Each tray shelf of a serving robot rests on one of these at either side, which makes 18,000 a year. The shelf's frame lies on top and is screwed down by two M5 screws, 90 mm apart and 22.8 mm in from the bracket's back. The pillar's aluminium upright is 3.2 mm behind that back, with two M5 threads 34 mm apart, 11 mm below the frame.

Between them is a 3 mm plastic liner; it must stay free to move with warmth. At the screws it has round 13 mm holes for the lowest shelf, where it is held in place, and upright slots 13 mm wide and 17 mm high for the upper two. The worst load is 150 N on the shelf's front edge, 300 mm ahead of the brackets' middle, shared by two brackets: 75 N and 22.5 N m each. Keep within 35 mm inward and 25 mm down, since dishes stand below. Guests see it, and it gets wiped.

Most of the load is the twist from the front edge. Over screws 90 mm apart, 22.5 N m makes 250 N, and with half the weight the front screw sees about 290 N. It acts 17.8 mm out from the upright leg. If 40 mm of the 5 mm flange shares it, the stress is about 31 MPa, which 6063-T6 carries easily.

A plain 30 × 20 × 5 angle therefore does the job, sawn to 110 mm, drilled in a jig and anodised black. The long leg lies under the frame and leaves room for its M5 threads, tapped through the full 5 mm. The short leg keeps the drop to 20 mm.

The two holes toward the upright are 7 mm, not M5 clearance. They take the knurled shanks of pressed-in steel spacers, which pass through the liner's holes and bear on the upright. The screws then clamp metal on metal, and the liner can slide.

The part in build123d (millimetres):

```python
"""Shelf bracket, drawn upside down: x runs inward from its back, y down from the frame's underside, z along its length from the middle."""

import math
from build123d import *

DRAFT = math.tan(math.radians(1))
TAP_DRILL = {3: 2.5, 4: 3.3, 5: 4.2, 6: 5}
PILLAR_IN = 219
PORT_PITCH = 34
ANGLE, ANGLE_T, ANGLE_L, ANGLE_HOLE, FRAME_SCREW_X, FRAME_PITCH = (30, 20), 5, 110, 11, 196, 90  # shelf bracket
SPACER_SHANK = 7
ANGLE_X = PILLAR_IN - 0.2
SIDES = (-1, 1)
REAR = (0, 1, 0)


def outline(corners, inset=0):
    """The face inside counter-clockwise corners, with its edges moved in by inset (one number, or one an edge)."""
    n, edges, ends = len(corners), [], []
    insets = inset if isinstance(inset, tuple) else (inset,) * n
    points = [Vector(c[0], c[1]) for c in corners]
    for k, p in enumerate(points):
        a, b = (p - points[k - 1]).normalized(), (points[(k + 1) % n] - p).normalized()
        turn = math.atan2(a.cross(b).Z, a.dot(b))
        p += (b * insets[k - 1] - a * insets[k]) / math.sin(turn)
        r = corners[k][2] and max(corners[k][2] - math.copysign(1, turn) * min(insets[k - 1], insets[k], key=abs), 0.3 * corners[k][2])
        reach = r * math.tan(abs(turn) / 2)
        ends.append((p - a * reach, p + (b - a).normalized() * (r / math.cos(turn / 2) - r), p + b * reach))
    for k, (start, mid, end) in enumerate(ends):
        if corners[k][2]:
            edges.append(Edge.make_three_point_arc(start, mid, end))
        edges.append(Edge.make_line(end, ends[(k + 1) % n][0]))
    return Face(Wire(edges))


def along(at, way):
    return Plane(tuple(at), z_dir=tuple(way))


def rod(at, way, d, length, taper=0):
    """A pin from at along way; taper is its draft in degrees."""
    return Solid.make_cone(d / 2, d / 2 + length * taper * DRAFT, length, along(at, way)) if taper else Solid.make_cylinder(d / 2, length, along(at, way))


def tapped(at, way, size, thread, drilled=0):
    """A tapped hole, through or with its drilled depth and point."""
    if not drilled:
        return rod(Vector(at) - Vector(way), way, size, thread + 2)
    r = TAP_DRILL[size] / 2
    return along(at, way) * turned([(0, 0), (size / 2, 0), (size / 2, thread), (r, thread), (r, drilled), (0, drilled + 0.6 * r)])


def turned(profile):
    """A solid of revolution about z from points (radius, z)."""
    return Solid.revolve(Face(Wire.make_polygon([(r, 0, z) for r, z in profile])), 360, Axis.Z)


def cut(*tools):
    for tool in tools:
        add(tool, mode=Mode.SUBTRACT)


def angle_section(w, h, t):
    return [(0, 0, 0), (w, 0, 0), (w, t, 0), (t, t, 0), (t, h, 0), (0, h, 0)]


ANGLE_HOLES = [((0, ANGLE_HOLE, k * PORT_PITCH / 2), (1, 0, 0)) for k in SIDES]
ANGLE_TAPS = [((ANGLE_X - FRAME_SCREW_X, 0, k * FRAME_PITCH / 2), REAR, 5, ANGLE_T) for k in SIDES]

with BuildPart() as bracket:
    extrude(outline(angle_section(*ANGLE, ANGLE_T)), ANGLE_L / 2, both=True)
    cut([rod(at, way, SPACER_SHANK, ANGLE_T) for at, way in ANGLE_HOLES], [tapped(*hole) for hole in ANGLE_TAPS])

result = bracket.part
```
